- Second reduction wheel of a model servo. It has to turn around a fixed tower and carry a steel pinion above it.
- Heights from the wheel's underside. The tower is 7.8 mm across, coaxial, and ends at 4.25.
- Driven at 5 to 1 by a 10-tooth pinion: module 0.3, 20 degrees, shift +0.4, 9 mm away, teeth from -0.5 to 1.65. Backlash 0.06 mm, all to come from this wheel.
- The steel pinion's spigot reaches from 4.3 to 5.9, with 10 stub teeth 4.0 mm over the tips and 3.16 mm at the roots: module 0.4, 25 degrees, shift +0.2, thinned by 0.01 mm. It runs on a pin in the tower.
- A neighbouring gear, radius 3.35, stands 9 mm away from 1.7 up. Another passes over at 6.4.
- 0.12 N m at stall, about 870 rpm.
- Yearly need 30,000.

The teeth are driven low down and the pinion sits high up, with a tower between. So the wheel is a hat: a toothed brim of 50 teeth, 1.2 mm thick, and a crown that passes over the tower and grips the pinion.

Inside it is 8.3 mm, which clears the tower by 0.25 mm a side. Outside it is 9.4 mm, 0.95 mm from the neighbouring gear. The 0.55 mm wall looks thin, but stall torque shears it by only about 2 MPa.

The top is 1.3 mm thick and broached to the pinion's stub teeth. It ends at 5.9, half a millimetre under the gear above. The brim's tooth load is 0.12 / 0.0075 = 16 N, which brass carries.

It is turned from bar in one chucking, hollow side out, so that crown, hole and tooth blank share one axis, and then broached and hobbed.

The model, in build123d:

```python
"""Second wheel."""

import math
from collections import namedtuple
from build123d import *

Z_DECK = 25.3  # floor under the gears; the Z heights are the servo case's, while the wheel itself is drawn with its underside at z = 0
Stage = namedtuple("Stage", "module pinion wheel shift angle backlash")
Gear = namedtuple("Gear", "module teeth shift angle backlash")
STAGE_2 = Stage(0.3, 10, 50, 0.4, 20, (0, 0.06))
STAGE_3 = Stage(0.4, 10, 35, 0.2, 25, (0.01, 0.05))
TOOTH_CHAMFER = 0.15
STUB_HEIGHT = 0.4  # teeth left on a pinion's spigot, above the root
STUB_CLEAR = 0.15  # the wheel's hole keeps off the pinion's roots
STUB_PRESS = 0.04  # across the stub teeth


def pinion_of(stage):
    return Gear(stage.module, stage.pinion, stage.shift, stage.angle, stage.backlash[0])


def wheel_of(stage):
    return Gear(stage.module, stage.wheel, -stage.shift, stage.angle, stage.backlash[1])


THRUST_PAD = 0.2
RUN = 0.05  # grease film at a thrust face
FACE_GAP = 0.5  # between gears that overlap: twice what they can float together
WHEEL_1_FACE = 1.0
WHEEL_2_FACE = 1.2
HAT = (9.4, 8.3)  # outside, inside
HAT_TOP = 1.3
OUTPUT_FACE = 4.2
Z_GEAR_1 = Z_DECK + THRUST_PAD + RUN
Z_WHEEL_2 = Z_GEAR_1 + WHEEL_1_FACE + FACE_GAP
Z_GEAR_3 = Z_WHEEL_2 + WHEEL_2_FACE + FACE_GAP  # underside of the neighbouring gear, 1.7 above this wheel's
Z_HAT = Z_GEAR_3 + OUTPUT_FACE  # top of this wheel's hat, level with the top of the servo's output wheel
HAT_HEIGHT = Z_HAT - Z_WHEEL_2


def turned(points):
    """A half section (radius, height), to be revolved about z."""
    with BuildSketch(Plane.XZ) as section:
        Polygon(*points, align=None)
    return section.sketch


def tip_radius(gear):
    return gear.module * (gear.teeth / 2 + 1 + gear.shift)


def root_radius(gear):
    return gear.module * (gear.teeth / 2 - 1.25 + gear.shift)


def base_radius(gear):
    return gear.module * gear.teeth / 2 * math.cos(math.radians(gear.angle))


def stub_radius(gear):
    return round(root_radius(gear) + STUB_HEIGHT, 1)


def pilot_diameter(gear):
    """The drilled hole in the wheel that takes this pinion."""
    return round(2 * (root_radius(gear) + STUB_CLEAR) - 0.1, 1)


def half_tooth(gear, radius, thinner=0):
    """Half the angle that an involute tooth takes at a radius."""
    alpha = math.radians(gear.angle)
    there = math.acos(min(1, base_radius(gear) / radius))
    thick = gear.module * (math.pi / 2 + 2 * gear.shift * math.tan(alpha)) - gear.backlash - thinner
    return thick / (gear.module * gear.teeth) + math.tan(alpha) - alpha - math.tan(there) + there


def polar(radius, angle):
    return radius * math.cos(angle), radius * math.sin(angle)


def tooth_gaps(gear):
    """The gaps between the teeth; a tooth stands on +x."""
    module, teeth = gear.module, gear.teeth
    root, tip, middle = root_radius(gear), tip_radius(gear) + 0.02, math.pi / teeth
    start = max(root, base_radius(gear))
    radii = [start + (tip - start) * k / 4 for k in range(5)]
    with BuildSketch() as gap:
        with BuildLine():
            for way in (-1, 1):
                flank = [polar(r, way * (middle - half_tooth(gear, r))) for r in radii]
                Spline(*flank)
                Line(flank[-1], (tip + module, 0))
                if root < start:
                    Line(polar(root, way * (middle - half_tooth(gear, start))), flank[0])
            foot = middle - half_tooth(gear, start)
            ThreePointArc(polar(root, -foot), (root, 0), polar(root, foot))
        make_face()
    with BuildSketch() as gaps:
        with PolarLocations(0, teeth, 180 / teeth):
            add(gap.sketch)
    return gaps.sketch


def stub_outline(gear):
    """The broached hole that grips a pinion's stub teeth."""
    inner, outer = root_radius(gear) + STUB_CLEAR, stub_radius(gear) - STUB_PRESS / 2
    side = [(r, half_tooth(gear, r, STUB_PRESS)) for r in (inner, (inner + outer) / 2, outer)]
    tooth = [(r, -a) for r, a in side] + side[::-1]
    return [polar(r, a + 2 * math.pi * k / gear.teeth) for k in range(gear.teeth) for r, a in tooth]


def rim(gear, z0, z1):
    """The outside of a toothed blank, chamfered at both faces."""
    r, c = tip_radius(gear), TOOTH_CHAMFER
    return [(r - c, z0), (r, z0 + c), (r, z1 - c), (r - c, z1)]


def wheel(section, gear, face, pinion):
    with BuildPart() as part:
        revolve(turned(section), Axis.Z)
        extrude(tooth_gaps(gear), face, mode=Mode.SUBTRACT)
        with BuildSketch():
            Polygon(*stub_outline(pinion), align=None)
        extrude(amount=max(z for _, z in section), mode=Mode.SUBTRACT)
    return part.part


gear, mate, c = wheel_of(STAGE_2), pinion_of(STAGE_3), TOOTH_CHAMFER
outside, inside, height = HAT[0] / 2, HAT[1] / 2, HAT_HEIGHT
hole = pilot_diameter(mate) / 2
section = [(inside, 0), *rim(gear, 0, WHEEL_2_FACE), (outside, WHEEL_2_FACE), (outside, height - c), (outside - c, height),
           (hole, height), (hole, height - HAT_TOP), (inside, height - HAT_TOP)]

result = wheel(section, gear, WHEEL_2_FACE, mate)
```
